The head of a vortex mixer slides on this post, and the post itself runs in two bearings. Heights are from the top of the upper bearing.

- Bearings: bore 8, width 6, inner ring 11.5 across, with a 4 mm spacer between them. Below the lower one there is 2.5 mm of free depth. The bearings must stay on when the post is lifted.
- Head: a reamed 7 mm bore, 35 long. Its foot is at 6.2 at rest and must stop firmly at 3.7 when pressed. An M4 screw with a washer stops it above, at 41.2.
- Return spring: 12.5 inside, 14.5 outside, standing at 3.7.
- A plate with a 16.5 mm hole turns round the post between 0.2 and 3.2.

The head brings 25 N down and 1.03 N m of bending at height 3.7. Spilled samples and ethanol may reach it. We build 10,000 mixers a year.

Sliding fit, bearing fit and spills together call for a turned stainless part. Type 303 cuts freely, which matters with this many diameters.

The stem is 6.94 mm, which leaves 0.06 mm of play in the head's bore. Its weakest loaded place is just above the collar: 1,030 / 33 = 31 MPa.

A collar 15 mm across and 1.7 mm thick, with its top at 3.7, does two jobs. The spring stands on it, and the pressed head lands on it inside the spring. It clears the turning plate's hole by 0.75 mm. Below it an 11 mm shoulder sits on the bearing's inner ring and stays clear of the outer one.

The journal is 8.006 mm, a light press fit. A groove under the lower bearing takes a 6 mm retaining clip, and the post ends 2 mm below that bearing, within the free depth. The top has an M4 thread, 10 mm deep.

The model, in CadQuery:

```python
"""Post. The origin lies under the shoulder, on the upper bearing. The collar seats the spring, whose friction keeps the post from turning in the hub."""

import math
import cadquery as cq

POST_TAP = (4, 0.7, 10)
MOTOR_DROP = 10
HOUSING_H = 14
PLATE_Z = 68
ECCENTRIC_H = 35
LEAD_IN = 0.4
BEARING_BORE = 8
BEARING_W = 6
SPACER_L = 4
JOURNAL_D = BEARING_BORE + 0.006
BEARING_STACK, END_GAP = 2 * BEARING_W + SPACER_L, 0.2  # the gap between the upper bearing and the turning plate keeps the plate's screws from loading the balls
SHOULDER_D, COLLAR_D, COLLAR_T, COLLAR_Z, GUIDE_D, GUIDE_L = 11, 15, 1.7, 110.5, 7, 35  # COLLAR_Z: its top, where the hub lands
CLIP_GROOVE = 0.9
STROKE, SLIDE_PLAY = 2.5, 0.06
MOTOR_Z = PLATE_Z - MOTOR_DROP
ECCENTRIC_Z = MOTOR_Z + HOUSING_H
ECCENTRIC_TOP = ECCENTRIC_Z + ECCENTRIC_H
POST_Z = ECCENTRIC_TOP - END_GAP
HUB_Z = COLLAR_Z + STROKE
POST_TOP = HUB_Z + GUIDE_L
POST_D = GUIDE_D - SLIDE_PLAY


def tan(degrees):
    return math.tan(math.radians(degrees))


def tapped(d, pitch, depth):
    """A blind tapped hole downward from the origin, drilled three pitches deeper."""
    core, drilled = (d - pitch) / 2, depth + 3 * pitch
    return (
        cq.Workplane("XZ")
        .polyline([(0, 0), (d / 2, 0), (d / 2, -depth), (core, -depth), (core, -drilled), (0, -drilled - core / tan(59))])
        .close()
        .revolve(360, (0, 0, 0), (0, 1, 0))
    )


journal, stem, shoulder, collar, groove = JOURNAL_D / 2, POST_D / 2, SHOULDER_D / 2, COLLAR_D / 2, -BEARING_STACK - CLIP_GROOVE
top, seat, tip = POST_TOP - POST_Z, COLLAR_Z - POST_Z, -BEARING_STACK - 2
post = (
    cq.Workplane("XZ")
    .polyline([
        (0, tip), (journal - LEAD_IN, tip), (journal, tip + LEAD_IN), (journal, groove), (3, groove), (3, -BEARING_STACK), (journal, -BEARING_STACK), (journal, 0),  # groove for DIN 6799 6
        (shoulder, 0), (shoulder, seat - COLLAR_T), (collar, seat - COLLAR_T), (collar, seat), (stem, seat), (stem, top - LEAD_IN), (stem - LEAD_IN, top), (0, top),
    ])
    .close()
    .revolve(360, (0, 0, 0), (0, 1, 0))
    .cut(tapped(*POST_TAP).translate((0, 0, top)))
)

result = post
```
